The turning ring of a reducer's crossed roller bearing carries the output gear. Its back face is the datum.

- Rollers: 36, 6 x 5.8 mm, on an 85 mm circle, centred at 5.3. The outer ring's bore is 86 mm. The rollers enter through this ring once both rings are nested.
- Closing plug: 8.19 mm across, radial, at 5.3 and 45°. A 3 mm pin, 12 long and 0.010 to 0.015 oversize, enters from the back at radius 35.5.
- Seal: its lip runs on 84 mm, from 12 to 16.5.
- Output gear: seats at 18.5, with a 66.99 mm spigot 3 long. Sixteen M4 bolts (first at 11.25°) and four M3 screws (first at 0°) lie on a 77 mm circle.
- Through the middle: a gear tube, 64.0 mm over its teeth. Its thin disc lies 0.75 behind the datum.

Loads are 28.9 kN static across the axis and 284 N m. The raceway needs a 1.9 mm hard case. Yearly need: 3,000.

Raceway and sealing track must be hard while the threads stay tough, so I take 100Cr6, forged, turned and drilled, induction hardened only at those two places, and ground. The M4 threads pass 1.5 mm under the sealing track, so the track's case must stay below 1 mm.

The 64.2 mm bore lets the 64.0 mm teeth through. A radial hole of 8.2 mm feeds the rollers: tilted to their working 45° they measure 7.9 mm across the corners. The hole lies at 45°, midway between two bolts, and its pin hole is 12.6 mm deep, so the 12 mm pin sits fully inside. Only its press fit keeps it there and off the thin disc: the oversize pin is at least 0.004 mm tight in its H6 hole.

The M4 threads are 7 mm deep. With the tap's run-out, their holes end 2.25 mm from the raceway, outside its 1.9 mm case. That fixes how deep they can go.

The seat for the spigot is 67 mm across and 3.5 mm deep, half a millimetre more than the spigot, so the faces close first. A 25° lead-in at the front rim lets the seal's lip slide on.

CAD program (build123d, mm):

```python
"""Inner ring. Inner ring of the crossed roller bearing, with the hole through which the rollers are fed."""

import math
from build123d import *

EDGE = 0.5  # chamfer on rims and lead-ins
BREAK = 0.3  # chamfer on small edges
SINK = 0.2  # chamfer at the mouth of a hole
SCREWS = 4
SCREW_D = 3
SCREW_PITCH = 0.5
SCREW_THREAD = 6.5  # depth of thread
TAP_RUN_OUT = 1.1  # drilled depth under a blind thread, for a bottoming tap
DRILL_POINT = 140
ROLLER_D = 6
ROLLER_PCD = 85
ROLLER_Z = 9.3  # leaves 2.25 of steel between the raceway and the output threads' holes
RACE_PLAY = 0.02  # across a roller; in fact graded rollers take it up and preload the bearing
RACE_HALF = (ROLLER_D + RACE_PLAY) / math.sqrt(2)  # half the diagonal of the square between the raceways
RELIEF_W = 1.1  # groove at the root of each raceway, as deep as its apex
INNER_Z = 4  # this ring's back face; like ROLLER_Z, measured from the reducer's mounting face
INNER_W = 18.5
INNER_D = 84
INNER_BORE = 64.2
SEAT_DEPTH = 3.5  # for the circular spline's spigot
PLUG_D = 8.2
PIN_D = 3  # holes ground to H6, for a hardened pull dowel
PIN_L = 12
PIN_R = 35.5  # from the axis
PIN_HOLE_DEPTH = PIN_L + 0.6
SEAL_LEAD = 1  # length of the lead-ins that the seal passes
SEAL_SLOPE = math.tan(math.radians(25))
SPIGOT_D = 67
OUTPUT_PCD = 77
OUTPUT_HOLES = 16
BOLT_D = 4
BOLT_PITCH = 0.7
BOLT_THREAD = 7
PLUG_ANGLE = 45  # in the inner ring, between two bolts and two screws


def polar(r, angle):
    return r * math.cos(math.radians(angle)), r * math.sin(math.radians(angle))


def on_circle(d, count, start=0):
    return [polar(d / 2, start + 360 * k / count) for k in range(count)]


OUTPUT_BOLTS = on_circle(OUTPUT_PCD, OUTPUT_HOLES, 180 / OUTPUT_HOLES)
OUTPUT_SCREWS = on_circle(OUTPUT_PCD, SCREWS)
FLIP = Rot(180, 0, 0)  # for what enters from the back


def corners(sketch, *points):
    """The vertices of a half section that lie at the given (radius, z)."""
    return [v for v in sketch.vertices() if any(math.dist((v.X, v.Y), p) < 1e-6 for p in points)]


def raceway(z, side):
    """Section of a 90 degree raceway with its relief groove, centred at z; side 1 in the outer ring, -1 in the inner."""
    r, half = ROLLER_PCD / 2, RELIEF_W / 2
    flank, floor = r + side * (RACE_HALF - half), r + side * RACE_HALF
    return [(r, z - RACE_HALF), (flank, z - half), (floor, z - half), (floor, z + half), (flank, z + half), (r, z + RACE_HALF)]


def blind_thread(d, pitch, depth):
    """A blind tapped hole from z = 0 down: the thread, the drilled run-out and the drill's point."""
    core, drilled = (d - pitch) / 2, depth + TAP_RUN_OUT
    point = core / math.tan(math.radians(DRILL_POINT / 2))
    with BuildPart() as hole:
        with BuildSketch(Plane.XZ):
            Polygon((0, 0), (0, -drilled - point), (core, -drilled), (core, -depth), (d / 2, -depth), (d / 2, -SINK), (d / 2 + SINK, 0), align=None)
        revolve(axis=Axis.Z)
    return hole.part


bore, rim, seat, race = INNER_BORE / 2, INNER_D / 2, SPIGOT_D / 2, ROLLER_Z - INNER_Z
with BuildPart() as ring:
    with BuildSketch(Plane.XZ) as section:
        Polygon((bore, 0), (rim, 0), (rim, INNER_W - SEAL_LEAD), (rim - SEAL_LEAD * SEAL_SLOPE, INNER_W), (seat, INNER_W),
                (seat, INNER_W - SEAT_DEPTH), (bore, INNER_W - SEAT_DEPTH), align=None)
        chamfer(corners(section, (rim, 0), (bore, 0), (bore, INNER_W - SEAT_DEPTH)), EDGE)
        chamfer(corners(section, (seat, INNER_W)), BREAK)
        Polygon(*raceway(race, -1)[::-1], align=None, mode=Mode.SUBTRACT)
    revolve(axis=Axis.Z)
    with Locations(Plane.XY.offset(INNER_W)):
        with Locations(*OUTPUT_BOLTS):
            add(blind_thread(BOLT_D, BOLT_PITCH, BOLT_THREAD), mode=Mode.SUBTRACT)
        with Locations(*OUTPUT_SCREWS):
            add(blind_thread(SCREW_D, SCREW_PITCH, SCREW_THREAD), mode=Mode.SUBTRACT)
    with BuildSketch(Plane((0, 0, race), x_dir=(*polar(1, PLUG_ANGLE), 0))):
        hole, lead = PLUG_D / 2, bore + SINK
        Polygon((lead - 1, 0), (rim + 1, 0), (rim + 1, hole), (lead, hole), (lead - 1, hole + 1), align=None)
    revolve(axis=Axis((0, 0, race), (*polar(1, PLUG_ANGLE), 0)), mode=Mode.SUBTRACT)
    with Locations(polar(PIN_R, PLUG_ANGLE)), Locations(FLIP):
        CounterSinkHole(PIN_D / 2, PIN_D / 2 + SINK, PIN_HOLE_DEPTH, counter_sink_angle=90)

result = ring.part
```
